- Closes the top of a 28 mm air cylinder; it must come out for seal changes.
- Datum: underside of the retaining ring that holds it, on the bore's axis.
- Ring: DIN 472, 29 x 1.2 mm; its lugs reach in to 10 mm from the axis.
- Bore: 28 mm, widening through a 20° cone to 29 mm. The cone runs from 1.47 to 0.1 mm below datum.
- Piston: rises to 5.3 mm below datum and must not touch.
- Air passage: opens into the bore between 6.1 and 4.1 mm below datum, on the pressure side.
- Seal: O-ring 25 x 1.5.
- Customer's adapter: flat face 3.6 mm above datum.
- Pressure 7 bar, which pushes with 431 N.
- 600 a year.

A plain disc carries this load easily. At 4.5 mm thick, 7 bar bends it with about 1.24 x 0.7 x (14 / 4.5)² = 8 MPa, so 6061-T6 is ample. Plug, cone and seal groove are turned in one holding, then the cap is anodised.

The 27.94 mm plug reaches 4.5 mm below datum and stays 0.8 mm off the piston. The O-ring's groove begins 0.9 mm up the plug, above the air passage, and ends just before the bore's cone. Its floor of 25.6 mm squeezes the 1.5 mm cord to 1.2 mm.

A cone on the cap matches the bore's and leads out to a 28.94 mm rim under the ring.

For removal there is an M4 thread to pull on. The disc alone is too thin for it, so a 14 mm boss rises through the ring, clear of its lugs, and stops 0.5 mm below the adapter.

The part in FreeCAD (millimetres):

```python
"""Cap. Origin on the axis in the plug's lower face, 4.5 mm below the datum; +Z points out of the cylinder.

RING_Z and BORE_END count from the cylinder's lower face instead."""

import FreeCAD as App
import Part
from FreeCAD import Vector
from math import radians, tan

LEAD = 0.3  # broken edge at the plug's lower end
SEAL_LEAD = 20  # degrees of the cones that seals are pushed over
BORE = 28
MOUTH_D = 29
RING_Z = 32.4
CAP_H, CAP_PLUG, CAP_BOSS_D, CAP_PLAY, CAP_THREAD = 7.6, 4.5, 14, 0.06, 4
CAP_GROOVE_D = 25.6
CAP_GROOVE_W = 2
CAP_LAND = 0.9
PITCH = {3: 0.5, 4: 0.7, 5: 0.8}
CORE = {3: 2.5, 4: 3.3, 5: 4.2}  # tap drills
POINT = 0.3  # height of a drill's point over its diameter
BORE_LEAD = (MOUTH_D - BORE) / 2 / tan(radians(SEAL_LEAD))  # length of the cone from the mouth into the bore
BORE_END = RING_Z - 0.1 - BORE_LEAD


def turned(profile):
    """The solid that a half section (radius, z) sweeps about Z."""
    points = [Vector(r, 0, z) for r, z in profile]
    section = Part.Face(Part.makePolygon(points + points[:1]))
    return section.revolve(Vector(0, 0, 0), Vector(0, 0, 1), 360)


def tap_drill(m, thread):
    """How deep the core hole of a blind thread is drilled."""
    return thread + 2 * PITCH[m]


def tapped(m, thread, depth=None, lead=0.15):
    """A blind thread from z = 0 down: its major diameter, then the core hole."""
    r, core, depth = m / 2, CORE[m] / 2, depth or tap_drill(m, thread)
    return turned([(0, 0), (r + lead, 0), (r, -lead), (r, -thread), (core, -thread), (core, -depth), (0, -depth - POINT * CORE[m])])


def groove(d, z, width):
    """The room of a seal or band round a piston or cap, from z up."""
    return turned([(d / 2, z), (BORE, z), (BORE, z + width), (d / 2, z + width)])


def cap_profile():
    """Outside of the cap up to the retaining ring, without the seal's groove; its cone sits in the bore's lead-in."""
    plug, rim, neck = (BORE - CAP_PLAY) / 2, (MOUTH_D - CAP_PLAY) / 2, BORE_END - RING_Z + CAP_PLUG
    return [(plug - LEAD, 0), (plug, LEAD), (plug, neck), (rim, neck + BORE_LEAD), (rim, CAP_PLUG)]


cap = turned([(0, 0), *cap_profile(), (CAP_BOSS_D / 2, CAP_PLUG), (CAP_BOSS_D / 2, CAP_H), (0, CAP_H)])
cap = cap.cut(groove(CAP_GROOVE_D, CAP_LAND, CAP_GROOVE_W))
cap = cap.cut(tapped(4, CAP_THREAD).translated(Vector(0, 0, CAP_H)))  # M4 to handle and draw the cap

result = cap
Part.show(result)
```
